The base of a bench-top tape sealing machine is an open-bottomed box. This part closes its front and carries the air instruments. Positions are x from the left end and z from the underside.

- Length 750 mm. An 8 mm deck lies with its top at z 70 and its front edge 3 mm behind the wall's front face.
- Two air regulators, at x 202 and 540, z 22: neck M30 x 1.5, 12 mm long, with a 7 mm nut in front; body 38 mm square behind.
- Two gauges, at x 315 and 427, z 31: case 40 mm, bezel 54 mm, three M2.5 screws on a 48 mm circle.
- A rating plate, 100 x 60 mm, centred at x 54, z 35: four M3 screws, 91 x 48 mm apart.
- A foot bar, 60 mm wide, lies under the left end. It can pull down on the wall with 206 N.
- The machine runs on 230 V. A heater's leads pass 10 mm behind this wall, near x 125. The deck is earthed.
- Clean, heated room; the front is in the operator's view.
- 150 a year.

The wall has to hold the deck and the foot bar by threads, yet let a short regulator neck through. I mill it from 15 mm S235 flat and powder coat it.

At 15 mm, the two M5 threads for the foot bar have 5 mm of steel on each side. The regulators can't use that thickness: a 12 mm neck less a 7 mm nut leaves 5 mm. So I pocket the wall from behind to a 4 mm skin. The pockets are 40 mm wide, 1 mm clear of the body on each side, which also stops the body from turning as its nut is tightened. They run out at the bottom, because a closed pocket would leave a strip only 2 mm high.

A rebate 8 mm high takes the deck flush behind a 3 mm lip, and five M4 threads in its floor hold the deck down. The gauge holes are 41 mm, which leaves 2.2 mm of steel to their M2.5 threads.

The coat parts the wall from the earthed deck, and the deck screws are no sure contact, so without an earth point a chafed heater lead could make the front live. The back therefore has an M4 thread, 8 mm deep, at x 640, z 31, for an earth lead to the deck. It starts in a 12 mm spot, faced 0.2 mm deep and masked from the coat, and leaves 4 mm of steel in front. The lead's other end needs an M4 thread through the deck, in a like spot on its underside. I ask the deck's designer for it at x 660, 40 mm behind this wall's front face.

CAD program (build123d, mm):

```python
"""Front wall."""

import math
from build123d import *

FORE = (0, -1, 0)
AFT = (0, 1, 0)
DOWN = (0, 0, -1)
UP = (0, 0, 1)
CUT = Mode.SUBTRACT
PITCH = {2.5: 0.45, 3: 0.5, 4: 0.7, 5: 0.8, 6: 1, 8: 1.25, 10: 1.5}
TAP_DRILL = {2.5: 2.05, 3: 2.5, 4: 3.3, 5: 4.2, 6: 5, 8: 6.8, 10: 8.5}
BASE_L, BASE_W, BASE_H, BASE_Z = 750, 270, 70, 75
DECK_T, WALL_T, LIP_T = 8, 15, 3
WALL_H = BASE_H - DECK_T
DECK_SCREW_X, DECK_SCREW_Y = (18, 157, 375, 593, 732), (10, 262)
LEFT_BAR_SCREWS = [(x, y) for y in (WALL_T / 2, BASE_W - WALL_T / 2) for x in (18, 45)]
RATING_PLATE = (54, 110)
RATING_PITCH = (91, 48)
RATING_SCREWS = [(RATING_PLATE[0] + i * RATING_PITCH[0] / 2, RATING_PLATE[1] + j * RATING_PITCH[1] / 2) for i in (-1, 1) for j in (-1, 1)]
GAUGES = [(315, 106), (427, 106)]
GAUGE_D = 40
GAUGE_PCD = 48
REGULATORS = [(202, 97), (540, 97)]
REGULATOR_NECK = 30
REGULATOR_SKIN = 4
REGULATOR_POCKET = 40
REGULATOR_R = 5
FRONT_EARTH = (640, 106)  # in the wall's back, for a lead to the deck
EARTH_SPOT_D, EARTH_SPOT_T = 12, 0.2  # spot face under the earth ring, masked when the wall is coated


def span(x, y, z, mode=Mode.ADD, r=0, axis=Axis.Z):
    """A block between pairs of coordinates; its edges along axis are rounded by r."""
    low, high = zip(*map(sorted, (x, y, z)))
    block = Solid.make_box(*(b - a for a, b in zip(low, high)), Plane(low))
    add(block.fillet(r, block.edges().filter_by(axis)) if r else block, mode=mode)


def about(middle, size):
    return middle - size / 2, middle + size / 2


def peg(places, way, d, length, mode=Mode.ADD):
    with Locations(*[Plane(p, z_dir=way).location for p in places]):
        Cylinder(d / 2, length, align=(Align.CENTER, Align.CENTER, Align.MIN), mode=mode)


def drill(places, way, d, depth):
    peg(places, way, d, depth, CUT)


def cone(places, way, d, depth, start=0):
    with Locations(*[Plane(p, z_dir=way).offset(start).location for p in places]):
        Cone(d / 2, 0, depth, align=(Align.CENTER, Align.CENTER, Align.MIN), mode=CUT)


def tap(places, way, m, depth):
    """Blind threads; the core hole runs on 2.5 pitches and ends in the drill's point."""
    core, deep = TAP_DRILL[m], depth + 2.5 * PITCH[m]
    drill(places, way, m, depth)
    drill(places, way, core, deep)
    cone(places, way, core, 0.3 * core, deep)


def polar(r, angle, centre=(0, 0)):
    return centre[0] + r * math.cos(math.radians(angle)), centre[1] + r * math.sin(math.radians(angle))


def circle(pcd, count, start=0, centre=(0, 0)):
    return [polar(pcd / 2, start + 360 * k / count, centre) for k in range(count)]


def at_z(places, z=0, origin=(0, 0)):
    return [(x - origin[0], y - origin[1], z) for x, y in places]


def gauge_screws():
    return [p for gauge in GAUGES for p in circle(GAUGE_PCD, 3, 90, gauge)]


def in_wall(places, y=0):
    return [(x, y, z - BASE_Z) for x, z in places]


with BuildPart() as wall:
    span((0, BASE_L), (0, WALL_T), (0, BASE_H))
    span((0, BASE_L), (LIP_T, WALL_T), (WALL_H, BASE_H), CUT)  # rebate for the deck
    drill(in_wall(GAUGES), AFT, GAUGE_D + 1, WALL_T)
    drill(in_wall(REGULATORS), AFT, REGULATOR_NECK + 1, WALL_T)
    for x, _, z in in_wall(REGULATORS):
        span(about(x, REGULATOR_POCKET), (REGULATOR_SKIN, WALL_T), (-2 * REGULATOR_R, z + REGULATOR_POCKET / 2), CUT, REGULATOR_R, Axis.Y)
    tap(in_wall(gauge_screws()), AFT, 2.5, 6)
    tap(in_wall(RATING_SCREWS), AFT, 3, 6)
    tap([(x, DECK_SCREW_Y[0], WALL_H) for x in DECK_SCREW_X], DOWN, 4, 10)
    tap(at_z(LEFT_BAR_SCREWS[:2]), UP, 5, 12)
    drill(in_wall([FRONT_EARTH], WALL_T), FORE, EARTH_SPOT_D, EARTH_SPOT_T)
    tap(in_wall([FRONT_EARTH], WALL_T - EARTH_SPOT_T), FORE, 4, 8)

result = wall.part
```
